Refrigerant flows along a horizontal tube that has closed fingers hanging from it. Left alone, it would pass over them. We want a divider in each finger that sends the flow down to the tip and up the other side.

From the point where the two axes cross: the tube's bore is 10 mm. The finger's bore is 7.6 mm and ends in a hemisphere centred 32.5 below. The finger's rim is 2.5 below and stands in a 9.1 mm hole in the tube's underside. The finger is 9 mm outside.

The divider goes into the finger first, then the tube is lowered over both, and the whole is furnace brazed. Nobody can see inside after that, so the divider must not be able to sit at a wrong angle. The lines feeding the tube have a 4.8 mm bore. Nine per machine makes 1.8 million a year.

A flat stamping in 0.5 mm stainless steel does it, since that survives the furnace and suits a progressive die at this quantity. The head is a disc of 4.9 mm radius that nearly fills the tube's bore. It is cut to 8.9 wide so that it passes the 9.1 hole, and its shoulders stand on the finger's rim. Below it a blade 7.5 wide runs to the tip.

A 4.5 mm eye at the tip lets the flow cross. Its 16 mm² is close to the 18 mm² of the feed lines. The same eye pilots the strip through the die.

A small foot, 2 wide, is bent 4 mm out at the top of the head. Lengthwise it just fits under the tube's crown. Turned crosswise, its end would be where the bore is only 3 mm high, and the tube wouldn't go down. So the blade always stands across the flow. Some flow still slips past the head: the reliefs beside the foot leave about 2 mm² open, and its trimmed sides about 3 mm².

The model, in CadQuery:

```python
"""Baffle. Its head fills the header and stands on the finger's rim. Its foot fits under the header's crown only lengthwise, and so sets it square."""

import cadquery as cq

HEADER_D = 12
HEADER_WALL = 1
FINGER_D = 9
FINGER_WALL = 0.7
FINGER_L = 34.5
FINGER_SINK = 2.5
BAFFLE_W, BAFFLE_T, BAFFLE_HOLE, BAFFLE_FOOT = FINGER_D - 2 * FINGER_WALL - 0.1, 0.5, 4.5, (2, 4)
BAFFLE_R, BAFFLE_HEAD, BAFFLE_EYE = HEADER_D / 2 - HEADER_WALL - 0.1, FINGER_D - 0.1, FINGER_SINK + FINGER_L - FINGER_D / 2
BAFFLE_TOP, BAFFLE_RELIEF = BAFFLE_R - BAFFLE_T / 2 - 0.05, (BAFFLE_FOOT[0] + 1.4, BAFFLE_R - 3 * BAFFLE_T)

width, reach = BAFFLE_FOOT
half = BAFFLE_T / 2
bend = 1.5 * BAFFLE_T

head = (
    cq.Workplane("XY")
    .circle(BAFFLE_R)
    .extrude(half, both=True)
    .intersect(
        cq.Workplane("XY", origin=(0, -FINGER_SINK, 0))
        .box(BAFFLE_HEAD, HEADER_D, BAFFLE_T, centered=(True, False, True))
    )
)
tongue = (
    cq.Workplane("XY")
    .center(0, -BAFFLE_EYE / 2)
    .slot2D(BAFFLE_EYE + BAFFLE_W, BAFFLE_W, 90)
    .extrude(half, both=True)
)
eye = (
    cq.Workplane("XY")
    .center(0, -BAFFLE_EYE)
    .circle(BAFFLE_HOLE / 2)
    .extrude(BAFFLE_T, both=True)
)
relief = (
    cq.Workplane("XY", origin=(0, BAFFLE_RELIEF[1], 0))
    .box(BAFFLE_RELIEF[0], 2, 2 * BAFFLE_T, centered=(True, False, True))
)
foot = (
    cq.Workplane("YZ")
    .moveTo(0, -half)
    .lineTo(BAFFLE_TOP - bend, -half)
    .tangentArcPoint((BAFFLE_TOP + half, bend), relative=False)
    .lineTo(BAFFLE_TOP + half, reach)
    .lineTo(BAFFLE_TOP - half, reach)
    .lineTo(BAFFLE_TOP - half, bend)
    .tangentArcPoint((BAFFLE_TOP - bend, half), relative=False)
    .lineTo(0, half)
    .close()
    .extrude(width / 2, both=True)
)

result = head.union(tongue).cut(eye).cut(relief).union(foot)
```
